This piece ties the two legs of a laboratory stand together and carries its upright post. The datum is the post's axis at bench level.

- Legs: 14 mm square, lying on the bench, inner faces 90 mm to the left and right. Two M6 screws a side enter 12.5 mm, at 15 mm fore and aft and 7 mm up.
- Post: 12 mm shoulder above an M10 foot 13.5 mm long, whose first 2.3 mm are a plain neck and last 1 mm a chamfer. It is tightened from below with a key, and its foot must not touch the bench.
- Loads from the post: 3 kN pull from tightening and 3.8 N·m of bending.
- Vessels need the floor from 30 mm ahead of the axis.
- Light enough for a stand that is carried about.
- Wiped with water and 70% ethanol.
- 1,500 a year.

The post's foot settles the thickness. At 14 mm the 13.5 mm foot ends 0.5 mm above the bench, and the top lies flush with the legs. About 10 mm of full M10 thread carries the 3 kN. The hole runs right through, so the key reaches the post from below.

I mill the piece from aluminium 6061-T6 flat bar and anodise it. Steel would carry the load too, but would weigh nearly three times the 0.33 kg.

The length is the 180 mm between the legs. The width is 50 mm, so the front edge stays 25 mm ahead of the axis, behind the vessels' floor. That leaves 10 mm from each end screw's axis to the front or rear edge, and 4 mm of metal above and below its thread. The end holes are tapped 15 mm deep for 12.5 mm of screw, and drilled to 18 mm so that the tap has room to run out.

CAD program (build123d, mm):

```python
"""Plate."""

from build123d import *

m6 = 6
m6_core = 5
base_h = 14
plate_l, plate_w = 180, 50
screw_pitch = 30
screw_tap = 15
screw_drill = 18
post_end = dict(d=10, pitch=1.5, length=13.5, neck_d=7.7, neck_l=2.3, tip=1)
UP = (Align.CENTER, Align.CENTER, Align.MIN)

with BuildPart() as plate:
    Box(plate_l, plate_w, base_h, align=UP)
    Hole(post_end["d"] / 2)
    for side in (1, -1):
        with Locations(Plane((side * plate_l / 2, 0, base_h / 2), (0, 1, 0), (side, 0, 0))):
            with GridLocations(screw_pitch, 0, 2, 1):
                CounterBoreHole(m6_core / 2, m6 / 2, screw_tap, screw_drill)

result = plate.part
```
